Ten a year: the floor of a round battery pod on top of a flying camera frame. Pod mass is 9 kg, centred about 100 mm above this floor; it brakes at 4 m/s².

From the pod's axis, in mm:

- It rests on a 40 mm square tube along y, with M6 bolts at y ±45 and ±75. Cables rise from the tube at y ±112 through grommets with a 26 mm lip.
- Battery towers: M4 screws at x ±65, y ±45.
- Hood blocks at 30°, 150°, 210° and 330°: M4 at radii 163.3 and 154.3.
- Bowl blocks at 42°, 138°, 222° and 318°: M4 at radii 156.4 and 147.4.
- Boards on M3 screws: (−62, 100) ± (42, 32), and (60, −100) ± (27, 23).
- A button lead passes at (46, 84), in a 9 mm hole.
- The bowl's inside is 353 mm across.

The M6 bolts and the bowl blocks' screws come from below, the others from above.

Everything in the pod is carried by this one floor, so I want a flat plate with its own threads: apart from the M6 bolts, no nuts to hold on the far side. Laser-cut 5052 sheet gives the outline and all holes in one go.

The disc is 350 mm across, which leaves 1.5 mm to the bowl. At 5 mm thick, an M4 thread gets seven turns. Twenty M4 threads take towers and cover blocks, and eight M3 threads the boards.

Strength doesn't decide the thickness. Half the pod's weight, 44 N, 80 mm beyond the tube's edge, makes 3.5 Nm. Braking across the tube adds 36 N at 100 mm height, or 3.6 Nm. Even if one side took all of it, the plate would see 7.1 Nm over about 1,450 mm³, or 4.9 MPa.

Two windows, 62 × 90 mm, lighten it outside the towers' feet. The cable openings are 28 mm, so they clear the grommets' lips.

CAD program (build123d, mm):

```python
"""Deck."""

import math
from build123d import *

CLEAR = {2: 2.4, 2.5: 2.7, 3: 3.4, 4: 4.5, 5: 5.5, 6: 6.6, 8: 9}
TUBE = 40
CROWN = 660
BAR_BOLTS = (-75, -45, 45, 75)
BAR_CABLE = 112
BAR_CABLE_D = 22
LEAD_HOLE = 9
POD_DRAFT = 6.5
SHELL = 2
HOOD_R = 186
HOOD_Z = 680.5
BOWL_R = 179
BOWL_Z = 684
DECK_R, DECK = 175, 5
RIM_BLOCK = (34, 20, 14)
RIM_SCREWS = (20, 29)
HOOD_BLOCKS = (30, 150, 210, 330)
BOWL_BLOCKS = (42, 138, 222, 318)
TOWER_X = 40
TOWER_SHEET = 4
TOWER_SCREW = (21, 45)
STOP_LEAD_HOLE = (46, 84)
POWER_SCREWS = (42, 32)
POWER_AT = (-62, 100)
SENSOR_SCREWS = (27, 23)
SENSOR_AT = (60, -100)
RIGHT = (1, 0, 0)
AHEAD = (0, 1, 0)
BACK = (0, -1, 0)
HANGING = (Align.CENTER, Align.CENTER, Align.MAX)
DECK_Z = CROWN + TUBE / 2
POD_SLOPE = math.tan(math.radians(POD_DRAFT))
CABLE_NOTCH = BAR_CABLE_D + 6  # it clears the grommet's lip


def datum(origin, x, z):
    return Location(Plane(origin, x_dir=x, z_dir=z))


def facing(way, points):
    """Places on a face that looks this way."""
    return [Location(Plane(p, z_dir=way)) for p in points]


def corners(x, y, z):
    return [(i * x, j * y, z) for i in (-1, 1) for j in (-1, 1)]


def hole(places, d, depth):
    with Locations(*places):
        Cylinder(d / 2, depth, align=HANGING, mode=Mode.SUBTRACT)


def slab(xs, ys, zs, radius, mode=Mode.ADD):
    """A pad or pocket with rounded corners."""
    with BuildSketch(Plane.XY.offset(zs[0]), mode=Mode.PRIVATE) as outline:
        with Locations((sum(xs) / 2, sum(ys) / 2)):
            RectangleRounded(xs[1] - xs[0], ys[1] - ys[0], radius)
    extrude(outline.sketch, zs[1] - zs[0], mode=mode)


def disc(d, z0, z1, mode=Mode.ADD):
    with Locations((0, 0, (z0 + z1) / 2)):
        Cylinder(d / 2, abs(z1 - z0), mode=mode)


def both(size):
    return (-size / 2, size / 2)


TOWER_FEET = [(TOWER_X + TOWER_SHEET + TOWER_SCREW[0], y, TOWER_SHEET) for y in both(2 * TOWER_SCREW[1])]
RIM_SAG = 0.15  # a flat block meets the round shell at its edges
HOOD_SEATS = [Rot(0, 0, a) * datum((HOOD_R - SHELL - RIM_SAG - POD_SLOPE * (DECK_Z + DECK - HOOD_Z), 0, DECK), RIGHT, BACK) for a in HOOD_BLOCKS]
BOWL_SEATS = [Rot(0, 0, a) * datum((BOWL_R - SHELL - RIM_SAG - POD_SLOPE * (BOWL_Z - DECK_Z), 0, 0), RIGHT, AHEAD) for a in BOWL_BLOCKS]
RIM_HEADS = facing(AHEAD, [(-x, RIM_BLOCK[1], 0) for x in RIM_SCREWS])

with BuildPart() as part:
    disc(2 * DECK_R, 0, DECK)
    hole([(0, y, DECK) for y in BAR_BOLTS], CLEAR[6], DECK)
    hole([(0, y, DECK) for y in both(2 * BAR_CABLE)], CABLE_NOTCH, DECK)
    hole([(*STOP_LEAD_HOLE, DECK)], LEAD_HOLE, DECK)
    for s in (-1, 1):
        slab(sorted((s * 88, s * 150)), both(90), (0, DECK), 12, Mode.SUBTRACT)
    rim = [(p * h).position for p in HOOD_SEATS + BOWL_SEATS for h in RIM_HEADS]
    hole([(p.X, p.Y, DECK) for p in rim] + corners(*TOWER_FEET[1][:2], DECK), 4, DECK)
    hole([Pos(*at) * Pos(p) for at, screws in ((POWER_AT, POWER_SCREWS), (SENSOR_AT, SENSOR_SCREWS)) for p in corners(*screws, DECK)], 3, DECK)

result = part.part
```
